Design the hinge half that joins an eyeglass front to its folding arm. One is used on each side, so 100,000 are needed a year.

Datum: the pivot, which is vertical; y back, z up from mid-hinge, in mm.

- Front: a copolyester endpiece that softens with heat. Its back face is at y = -3, and it is 7.7 thick there. It reaches 2.5 to one side of the pivot and 6 to the other, and 3.8 up and down. A socket 2 wide, 4.2 high and 4.5 deep is moulded into its back face, in line with the pivot and centred on z = 0. Nothing may show on its face.
- Arm's half: a barrel of diameter 3 with knuckles at z 1.4 to 2.1, 0 to 0.7 and -2.1 to -0.7.
- Screw: M1.4, threaded into the arm's lowest knuckle. It squeezes the stack to hold the arm by friction.
- Spreading the arms pulls this half backward, out of the front, with 52 N.
- Sweat and skin contact.

The pull of 52 N has to be held without a rivet, so this half has a foot that is sunk hot into the endpiece. The foot is 2.4 mm wide and 4.5 mm deep, with a waist of 1.2 mm that the melt fills. Over the height of 4.2 mm, the waist sees 52 / (1.2 × 4.2) = 10 MPa. The undercut bears on the plastic over the same area. Shoulders 3 mm wide stop the foot at the right depth, and about 3 mm of plastic stays in front of it.

Two knuckles, 0.69 mm thick when plated, fit the 0.7 mm slots of the arm's half with 0.01 mm of play, so the screw has little to close before they grip. A plain 1.45 mm hole lets the screw pass.

The section is constant along the pivot, so the part is cut from hard-drawn nickel silver profile, then drilled and sawn in one set-up. It is symmetrical, and one part serves both sides.

In sweat, bare nickel silver gives off more than the 0.5 µg/cm² of nickel a week that the EU allows, and can cause a rash. So the sawn part gets a nickel-free plating, 2 µm of palladium; samples have yet to pass a nickel release test after simulated wear. The plating adds 0.004 mm to each knuckle, which would cut the play to 0.006 mm, so the knuckles are sawn to 0.686 mm and measure 0.69 mm when plated. The program draws the part as sawn, before plating.

The part in CadQuery (millimetres):

```python
"""Front hinge."""

import cadquery as cq

PIVOT_Y = 3
BARREL_D, KNUCKLE, NUT_KNUCKLE = 3, 0.7, 1.4
KNUCKLE_PLAY, SLOT_FLOOR = 0.01, 2.5  # in matched pairs; knuckles this long spring shut and take no set
PLATING = 0.002  # palladium, on every face; the part is drawn as sawn, before plating
HINGE_H = 4 * KNUCKLE + NUT_KNUCKLE
KNUCKLE_Z = [HINGE_H / 2 - k * KNUCKLE for k in (1.5, 3.5)]  # the front half's two knuckles
FOOT_W, FOOT_DEPTH, FOOT_R = 2.4, 4.5, 0.4  # the front half's foot is sunk in hot, up to its shoulders
WAIST_W, WAIST_DEPTH, WAIST_R = 1.2, 2.2, 1.6
SCREW_HOLE = 1.45

barrel = cq.Workplane("XY").circle(BARREL_D / 2).extrude(HINGE_H / 2, both=True)
shoulders = cq.Workplane("XY", origin=(0, -PIVOT_Y / 2, 0)).box(BARREL_D, PIVOT_Y, HINGE_H)
foot = cq.Workplane("XY", origin=(0, -(PIVOT_Y + FOOT_DEPTH) / 2, 0)).box(
    FOOT_W, PIVOT_Y + FOOT_DEPTH, HINGE_H
)
waist = (
    cq.Workplane("XY", origin=(0, -PIVOT_Y - WAIST_DEPTH, 0))
    .rarray(WAIST_W + 2 * WAIST_R, 1, 2, 1)
    .circle(WAIST_R)
    .extrude(HINGE_H, both=True)
)

# the slots are all of the barrel's height but the knuckles
slots = cq.Workplane("XY").box(2 * SLOT_FLOOR, 2 * SLOT_FLOOR, HINGE_H)
for z in KNUCKLE_Z:
    slots = slots.cut(
        cq.Workplane("XY", origin=(0, 0, z)).box(
            2 * SLOT_FLOOR, 2 * SLOT_FLOOR, KNUCKLE - KNUCKLE_PLAY - 2 * PLATING
        )
    )

screw_hole = cq.Workplane("XY").circle(SCREW_HOLE / 2).extrude(HINGE_H, both=True)

result = (
    barrel.union(shoulders)
    .union(foot)
    .cut(waist)
    .edges("|Z")
    .edges("<Y")
    .fillet(FOOT_R)
    .cut(slots)
    .cut(screw_hole)
)
```
